Two nested plungers of a bore gage slide in this tube, which is held in a 6.2 mm H7 hole through a ball, over 3.4 mm each side of the tube's middle. Measured from that middle, a 5.27 mm plunger enters from the positive end and must stop with its inner end at -5.15 mm; a 3.87 mm plunger runs in its 3.9 mm bore and leaves through the negative end, where it needs a second bearing, and a 1.5 mm pin reaches in from the side at zero, widening to 1.8 mm at the tube's outside. The pin presses both plungers sideways onto the tube with up to 460 N, the stop takes 70 N, and the tube must stay within a 12.5 mm sphere so that it never touches a bore's wall; 3,000 a year are needed, for use around coolant.

The tube is turned from free-cutting steel 11SMnPb30, with both bores cut in one chucking to keep them in line. Its seat is 6.23 mm, for 0.03 mm of press, and a 6.17 mm pilot starts it straight.

The main bore is 5.3 mm and ends at -5.15 mm against a lip, which is the stop. The lip's own bore is 3.93 mm. Its 0.06 mm of play equals the sum of the plungers' two 0.03 mm plays; a tighter lip would catch the thin plunger before it had pressed the other onto the wall.

With a wall of only about 0.45 mm, pressing closes the bore, so it is honed afterwards, into a run-out 2 mm wide. The 3 mm side hole clears the pin. Both ends lie on a 12.3 mm sphere, inside the limit at any tilt. The outside is satin chromed and the bore left bare.

CAD program (FreeCAD, mm):

```python
"""Sleeve."""

import FreeCAD as App
import Part
from FreeCAD import Vector

SPAN_SHUT = 12.5  # tips pressed right in, to enter the smallest bore
EDGE = 0.1
PLAY = 0.03  # comes off the plungers and the sleeve's pilot
RUN_OUT_W, RUN_OUT = 2, 0.1  # undercut for hone or wheel at the blind end of a bore: width, oversize
SLEEVE_D = 6.2
SLEEVE_SPAN = 12.3  # both ends lie on a sphere of this size, which stays inside the shut tips
PRESS, SLEEVE_SEAT_L = 0.03, 7  # the sleeve's interference, and twice the seat's reach towards the positive end, just past the ball
OUTER_D, INNER_D = 5.3, 3.9
PLUNGER_L = 11.4
LIP_D = INNER_D + PLAY  # guides the inner plunger, and just lets the lock press both plungers onto the sleeve
LIP_Z = SPAN_SHUT / 2 - PLUNGER_L  # +-0.05 as pressed in; this face of the lip stops the outer plunger
SIDE_HOLE_D = 3  # in the sleeve, well clear of the pin

seat = Part.makeCylinder(
    (SLEEVE_D + PRESS) / 2, SLEEVE_SPAN, Vector(0, 0, SLEEVE_SEAT_L / 2 - SLEEVE_SPAN)
)
bore = Part.makeCylinder(OUTER_D / 2, SLEEVE_SPAN, Vector(0, 0, LIP_Z))
run_out = Part.makeCylinder((OUTER_D + RUN_OUT) / 2, RUN_OUT_W, Vector(0, 0, LIP_Z))
side_hole = Part.makeCylinder(SIDE_HOLE_D / 2, SLEEVE_D, Vector(0, 0, 0), Vector(1, 0, 0))
lip_hole = Part.makeCylinder(
    LIP_D / 2, SLEEVE_SPAN, Vector(0, 0, SLEEVE_SPAN / 2), Vector(0, 0, -1)
)

sleeve = Part.makeCylinder((SLEEVE_D - PLAY) / 2, SLEEVE_SPAN, Vector(0, 0, -SLEEVE_SPAN / 2))
sleeve = sleeve.fuse(seat).common(Part.makeSphere(SLEEVE_SPAN / 2))
sleeve = sleeve.cut(lip_hole).cut(bore).cut(run_out).removeSplitter()

# the inner rims at both ends
heights = [edge.CenterOfMass.z for edge in sleeve.Edges]
bottom, top = min(heights), max(heights)
rims = [
    edge
    for edge, z in zip(sleeve.Edges, heights)
    if z - bottom < 1e-4 or top - z < 1e-4
]
sleeve = sleeve.makeChamfer(EDGE, rims).cut(side_hole)

result = sleeve
Part.show(result)
```
